A ball server stores its balls on a spiral track round a column. Three copies of this section stack on one another and make one and a half turns; a customer assembles them by hand and takes them apart again.

Datum: the column's axis, with z = 0 at the section's foot.
- Below is a spigot 10 mm high and 34 mm across at its foot, with six ribs to 34.5 mm there, both narrowing upward by 1 degree a side, and a 3.4 mm wide notch on the side where the track below ends. The section must offer the same spigot at its top for the next piece.
- Column outside: 38.6 mm. Step from piece to piece: 38.5 mm and 180 degrees.
- The track it joins has a trough of 23.5 mm inner radius, centred 46.5 mm from the axis, with its rim 2 mm above the foot and the arc's centre 2.9 mm higher. It climbs anticlockwise, seen from above.
- Balls: 40 mm, 2.7 g, rolling by gravity, up to four on a section.
- Nothing may reach more than 90 mm from the axis.

We need 150,000 a year, for indoor use.

Half a turn of trough never lies over itself, so a two-part mould can form it, with a parting line that follows the helix. That settles moulding in ABS, and at 150,000 a year one mould for all three positions pays. On the side away from the trough the column parts on a slanted plane, but all along the trough its upward draft starts at the top of the web between the two. The plane alone would run up to 3.4 mm above that web, over the first 10 degrees and again from about 85 to 175 degrees, and leave the upper mould half an undercut of up to 0.14 mm. Carrying the draft down adds up to 0.06 mm to the column's radius there, where nothing fits round it. At the trough's lower end the parting line steps 1.5 mm down to the foot, in line with the trough's end face.

The trough rises 38.5 mm in its half turn, so every section hands over to the next at the same height. Its wall is 2.1 mm, with a lip at 73.3 mm radius. Two rows of windows leave a 10 mm centre rail, on which the balls run, and 6 mm cross ribs; this saves plastic.

The column is hollow. Its bore slips over the spigot below with about 0.2 mm of play, which the six ribs take up with 0.04 mm of grip, so it still comes off by hand. A 3 mm key sets the angle. Under the trough's upper end a tab reaches 4.5 mm beyond the joint and backs the next section's end, 0.15 mm below it, so that end can't sink and leave a step in the balls' way.

CAD program (FreeCAD, mm):

```python
"""Track section."""

import math
import FreeCAD as App
import Part
from FreeCAD import Vector

DRAFT = 0.6  # degrees, on inner walls, ribs and posts
TAPER, DEEP_TAPER = math.tan(math.radians(DRAFT)), math.tan(math.radians(1))
WALL = 1.8
COLUMN_R = 19.3
SOCKET_Z = 168
SECTION_H = 38.5
SPIGOT_R, SPIGOT_H, SPIGOT_WALL, SPIGOT_PLAY = 17.2, 10, 1.8, 0.2  # push fit of the sections
SPIGOT_GRIP, CRUSH_RIBS, CRUSH_W = 0.04, 6, 2.4
KEY_W = 3
PITCH = 2 * SECTION_H
RIM_Z = 170  # height in the product of the rim at the lowest section's lower end; that section's foot is at SOCKET_Z
TROUGH_AT, TROUGH_R, TROUGH_RISE = 46.5, 23.5, 2.9  # centre, inner radius, and the centre's height over the rim
TROUGH_WALL, LIP_R, LIP_H = 2.1, 73.3, 1.6
OUTER_WINDOW, INNER_WINDOW, RIB_W = (54, 66.8), (29, 44), 6
JOINT_GAP = 0.25  # degrees between two troughs
TAB_W, TAB_L = 8, 4.5

ORIGIN, UP = Vector(0, 0, 0), Vector(0, 0, 1)


def sin(angle):
    return math.sin(math.radians(angle))


def cos(angle):
    return math.cos(math.radians(angle))


def turned(*points):
    """A solid of revolution about z through points (r, z)."""
    outline = [Vector(r, 0, z) for r, z in points]
    return Part.Face(Part.makePolygon(outline + outline[:1])).revolve(ORIGIN, UP, 360)


def corners(x0, x1, y0, y1, z=0):
    """A closed rectangle at height z."""
    return Part.makePolygon([Vector(x0, y0, z), Vector(x1, y0, z), Vector(x1, y1, z), Vector(x0, y1, z), Vector(x0, y0, z)])


def drafted(x0, x1, y0, y1, z0, z1):
    """A prism on a rectangle, which narrows from z0 to z1."""
    inset = TAPER * abs(z1 - z0)
    return Part.makeLoft([corners(x0, x1, y0, y1, z0), corners(x0 + inset, x1 - inset, y0 + inset, y1 - inset, z1)], True, True)


def bore(diameter, mouth, bottom, lead_in=0.3, taper=0.0):
    """A cored hole with a lead-in at its mouth."""
    r, depth = diameter / 2, abs(bottom - mouth) - lead_in
    return turned((0, mouth), (r + lead_in, mouth), (r, mouth + math.copysign(lead_in, bottom - mouth)), (r - taper * depth, bottom), (0, bottom))


def spigot(z):
    """The top of a column length: a ring with crush ribs that the next is pushed over, notched toward -x for its key"""
    inner, top = SPIGOT_R - SPIGOT_WALL, z + SPIGOT_H
    ring, ribbed = [turned((inner, z), (r, z), (r - DEEP_TAPER * (SPIGOT_H - 1), top - 1), (r - edge, top), (inner + DEEP_TAPER * SPIGOT_H, top)).rotated(ORIGIN, UP, 180)
                    for r, edge in ((SPIGOT_R - SPIGOT_PLAY, 0.4), (SPIGOT_R + SPIGOT_GRIP, 0.55))]
    rib = ribbed.common(Part.makeBox(2, CRUSH_W, SPIGOT_H, Vector(SPIGOT_R - 1, -CRUSH_W / 2, z)))
    ring = ring.fuse([rib.rotated(ORIGIN, UP, (180 + 360 * k) / CRUSH_RIBS) for k in range(CRUSH_RIBS)])
    return ring.cut(drafted(-SPIGOT_R - 2, -inner + 2, -KEY_W / 2 - 0.2, KEY_W / 2 + 0.2, top, z))


def trough_point(radius, angle):
    """Radius and height over the rim of a point on the trough's arc; 0 is its bottom."""
    return Vector(TROUGH_AT + radius * sin(angle), TROUGH_RISE - radius * cos(angle), 0)


def trough_at(radius, z, side=1):
    return Vector(TROUGH_AT + side * math.sqrt(radius**2 - (TROUGH_RISE - z) ** 2), z, 0)


def trough_section():
    """The trough's wall with its outer lip; on the inner side it runs into the column."""
    inner, outer = TROUGH_R, TROUGH_R + TROUGH_WALL
    lip_top, lip_bottom = Vector(LIP_R - 0.4, 0, 0), Vector(LIP_R - 0.4, -LIP_H, 0)
    web = Part.makePolygon([trough_at(outer, -6.5, -1), Vector(COLUMN_R - 1, -4.6, 0), Vector(COLUMN_R - 1, -2.2, 0), trough_at(inner, -3.5, -1)])
    return Part.Wire([
        Part.LineSegment(trough_at(inner, 0), lip_top).toShape(),
        Part.Arc(lip_top, Vector(LIP_R, -LIP_H / 2, 0), lip_bottom).toShape(),
        Part.LineSegment(lip_bottom, trough_at(outer, -LIP_H)).toShape(),
        Part.Arc(trough_at(outer, -LIP_H), trough_point(outer, 0), trough_at(outer, -6.5, -1)).toShape(),
        *web.Edges,
        Part.Arc(trough_at(inner, -3.5, -1), trough_point(inner, 0), trough_at(inner, 0)).toShape(),
    ])


def radial(angle):
    """The upright plane at that angle from a section's lower end, with its origin at the height of the rim."""
    return App.Placement(Vector(0, 0, RIM_Z - SOCKET_Z + PITCH * angle / 360), App.Rotation(UP, angle) * App.Rotation(Vector(1, 0, 0), 90))


def wound(section, start, end):
    """A section swept along the spiral between two angles."""
    path = Part.makeHelix(PITCH, PITCH * (end - start) / 360, TROUGH_AT)
    path.Placement = App.Placement(radial(start).Base, App.Rotation(UP, start))
    return path.makePipeShell([section.transformed(radial(start).toMatrix())], True, True)


def windows(radii, ribs, rounding=2):
    """Openings between two radii, from rib to rib."""
    base = Vector(0, 0, -30)
    ring = Part.makeCylinder(radii[1], 90, base, UP, 180).cut(Part.makeCylinder(radii[0], 90, base))
    for angle in ribs:
        width = RIB_W + 2 * (angle in (0, 180))
        ring = ring.cut(Part.makeBox(100, width, 90, Vector(0, -width / 2, -30)).rotated(ORIGIN, UP, angle))
    return [s.makeFillet(rounding, [e for e in s.Edges if e.BoundBox.ZLength > 80]) for s in ring.Solids]


def column_parting():
    """The room above the slanted plane on which a column length parts, rising with its trough."""
    above = Part.makeBox(100, 100, 100, Vector(-50, -50, 0))
    slant = App.Placement(Vector(0, 0, SECTION_H / 2), App.Rotation(UP, Vector(SECTION_H / 2 - 1.5, 0, COLUMN_R)))
    return above.transformed(slant.toMatrix())


def over_web():
    """Section of the room round the column's skin, from inside the web to above the slanted plane"""
    return corners(COLUMN_R - 0.5, COLUMN_R + 0.5, -3, 2)


def column(height):
    """A solid column length, drafted both ways from its slanted parting line, and along the trough from the web"""
    shift, middle = DEEP_TAPER * (SECTION_H / 2 - 1.5), SECTION_H / 2
    skins = []
    for way, radius in ((1, COLUMN_R), (-1, COLUMN_R - 0.08)):
        base = Vector(-way * shift, 0, 0)
        skin = Part.makeCone(radius + way * DEEP_TAPER * middle, radius - way * DEEP_TAPER * (height - middle), height, base)
        skins.append(skin.rotated(base, UP, -90))
    above = column_parting()
    # The upper half's draft is carried on downward only where the slanted plane runs above the web,
    # so that the upper mould half meets no undercut
    upper = skins[0].common(above.fuse(wound(over_web(), 0, 180 - JOINT_GAP)))
    return upper.fuse(skins[1].cut(above))


def column_bore(height):
    """The room in a column length, with the key at +x"""
    top = height - WALL
    room = turned((0, 0), (SPIGOT_R + 0.3, 0), (SPIGOT_R - DEEP_TAPER * 0.4, 0.4), (SPIGOT_R - DEEP_TAPER * top, top), (0, top)).rotated(ORIGIN, UP, -90)
    half = KEY_W / 2 + TAPER * (top - SPIGOT_H)
    return room.cut(drafted(SPIGOT_R - SPIGOT_WALL + 0.3, SPIGOT_R + 2, -half, half, top, 1))


def under_column():
    """Room for the column length below, round which the trough's lower end hangs."""
    return Part.makeCylinder(COLUMN_R + 0.15, 30, Vector(0, 0, -30)).rotated(ORIGIN, UP, -90)


TAB_Z = RIM_Z - SOCKET_Z + SECTION_H + TROUGH_RISE - TROUGH_R - TROUGH_WALL - 0.15

ribs = (0, 45, 90, 135, 180)
part = wound(trough_section(), 0, 180 - JOINT_GAP)
part = part.cut(windows(OUTER_WINDOW, ribs) + windows(INNER_WINDOW, ribs))
part = part.cut(under_column())

# A tab under the centre rail backs the next section's end
tab_x = -(INNER_WINDOW[1] + OUTER_WINDOW[0]) / 2 + 1.5 - (TAB_W / 2 - 1)
outline = [Vector(tab_x, y, z) for y, z in (
    (-TAB_L, TAB_Z), (-TAB_L, TAB_Z - WALL), (TAB_L, TAB_Z - WALL), (TAB_L, TAB_Z + 0.2), (0.4, TAB_Z + 1), (0.4, TAB_Z))]
tab = Part.Face(Part.makePolygon(outline + outline[:1])).extrude(Vector(TAB_W - 2, 0, 0))
part = part.fuse(tab)

part = part.fuse(column(SECTION_H)).removeSplitter()
part = part.cut(column_bore(SECTION_H))
part = part.cut(bore(2 * (SPIGOT_R - SPIGOT_WALL), SECTION_H + 0.3, SECTION_H - WALL, taper=4 * DEEP_TAPER))
part = part.fuse(spigot(SECTION_H)).removeSplitter()

result = part
Part.show(result)
```
